- A hand lever that swings a worm in and out of mesh on a rotary table, through 50 degrees.
- It screws radially into a steel collar 86 mm across: M8 thread, 14 mm deep, secured with threadlocker.
- Datum: the collar's axis. The table's work face is a plane 59.7 mm from it. At the end of the swing the lever points 50 degrees away from the square line to that plane, and must not reach it.
- Pull: up to 100 N by hand, a few times a day.
- Wet hands, coolant, chips.
- 400 a year.

The work face sets the length. With the ball's centre 38 mm outside the collar, 81 mm from the axis, the ball reaches 81 × cos 50° + 6.5 = 58.6 mm towards the plane, 1 mm short of it.

The end is a 13 mm ball, comfortable from any side and without an edge to catch a sleeve. The shank is 8 mm, the same as the thread, so lever and thread are turned in one piece from bar.

The thread ends in a relief groove 6.1 mm across, so it screws in right up to the collar. That groove is the weakest section: 100 N at 40 mm gives 4 N m and about 180 MPa, which free-cutting steel 11SMnPb30 carries without hardening.

The part in build123d (millimetres):

```python
"""Shift lever. z runs outwards along it from the collar's rim, 43 mm from the collar's axis."""

from build123d import *

PITCH = {5: 0.8, 6: 1, 8: 1.25, 10: 1.5, 12: 1.75}
PLAY = 0.04
EDGE = 0.5
SHIFT_LEVER = dict(d=8, ball=13, reach=38, tail=12, play=0)  # its tail is threaded
LEVER_TAIL = 4.5


def stepped(z, *steps):
    """(r, z) outline of a shaft from z through (diameter, end) steps, with its outer corners chamfered."""
    points, sizes = [], [0, *(d for d, _ in steps), 0]
    for before, (d, end), after in zip(sizes, steps, sizes[2:]):
        a, b = (EDGE if d - other >= 4 * EDGE else (d - other) / 2 for other in (before, after))
        points += [(d / 2 - a, z), (d / 2, z + a)] if a > 0 else [(d / 2, z)]
        points += [(d / 2, end - b), (d / 2 - b, end)] if b > 0 else [(d / 2, end)]
        z = end
    return list(dict.fromkeys(points))


def turned(outside, inside=None, mode=Mode.ADD):
    """Revolves what lies between two outlines. A third number in a point is the radius of the arc that ends there."""
    points = outside + (inside or [(0, outside[0][1]), (0, outside[-1][1])])[::-1]
    with BuildSketch(Plane.XZ) as section:
        with BuildLine():
            for a, b in zip(points, points[1:] + points[:1]):
                RadiusArc(a[:2], b[:2], b[2]) if len(b) == 3 else Line(a[:2], b)
        make_face()
    revolve(section.sketch, Axis.Z, mode=mode)


def groove(d, root, z, width):
    turned([(d / 2 + 1, z), (d / 2 + 1, z + width)], [(root / 2, z), (root / 2, z + width)], Mode.SUBTRACT)


def relief(d, z, way, pitch=None):
    """The groove in which a thread ends at the shoulder z; the thread lies on the side `way`."""
    pitch = pitch or PITCH[d]
    width = max(2, 1.6 * pitch)
    return d, d - 1.5 * pitch, min(z, z + way * width), width


def lever_outline(d, ball, reach, tail=LEVER_TAIL, play=PLAY):
    shank = d - play
    neck = reach - (ball**2 - shank**2) ** 0.5 / 2
    return stepped(-tail, (shank, neck))[:2] + [(shank / 2, neck), (ball / 2, reach, -ball / 2), (0, reach + ball / 2, -ball / 2)]


with BuildPart() as lever:
    turned(lever_outline(**SHIFT_LEVER), [(0, -SHIFT_LEVER["tail"])])
    groove(*relief(SHIFT_LEVER["d"], 0, -1))

result = lever.part
```
